On a slab lifter, two arms reach out sideways from a beam, and this post joins them to it while sliding along the beam to suit the slab. From the beam's axis as datum, the beam is a 50 mm square tube with 7 mm corner radii; the arms, also 50 mm square with 6 mm walls, butt against the post 37.5 mm to either side; a 75 mm square top plate with the locking pin sits 39 mm above, two 8 mm web plates lie inside from 25.5 mm above and below, and the stone is 78 mm below. Each arm carries 2.45 kN at 517 mm from the axis, and the yearly need is 600.

Each arm bends the post with 2,453 N × 480 mm = 1.18 kN·m, which is about 27 kN in the arm's upper and lower walls. The webs lead this across, but they lie some 7 mm further from the axis than those walls. The post's own wall has to carry the force over that step, so it is 8 mm thick.

A 75 mm square tube in S355 meets the arms at the right distance and welds to them. It is sawn to 85 mm, and one milled window runs through two opposite sides. At 51 mm it gives the beam 0.5 mm a side to slide, and its 5 mm corners clear the beam's rounder ones. The other two sides stay whole for the arms.

The tube ends 46 mm below the axis. This leaves room for a weld under the lower web, and 32 mm to the stone.

The model, in CadQuery:

```python
"""Cross post."""

import cadquery as cq

AXIS_Z = 81
POST = 75
POST_R = 9
POST_TOP_Z = 120
CROSS_POST_Z = 35
CROSS_POST_WALL = 8
WINDOW = 51
WINDOW_R = 5


def slab(w, h, r, z0, z1, plane="XY"):
    return (
        cq.Workplane(plane)
        .workplane(offset=z0)
        .sketch()
        .rect(w, h)
        .vertices()
        .fillet(r)
        .finalize()
        .extrude(z1 - z0)
    )


def square_tube(size, wall, r, z0, z1):
    inner = size - 2 * wall
    return slab(size, size, r, z0, z1).cut(slab(inner, inner, r - wall, z0, z1))


bottom = CROSS_POST_Z
top = POST_TOP_Z
wall = CROSS_POST_WALL

result = square_tube(POST, wall, POST_R, bottom - AXIS_Z, top - AXIS_Z).cut(
    slab(WINDOW, WINDOW, WINDOW_R, -POST, POST, "YZ")
)
```
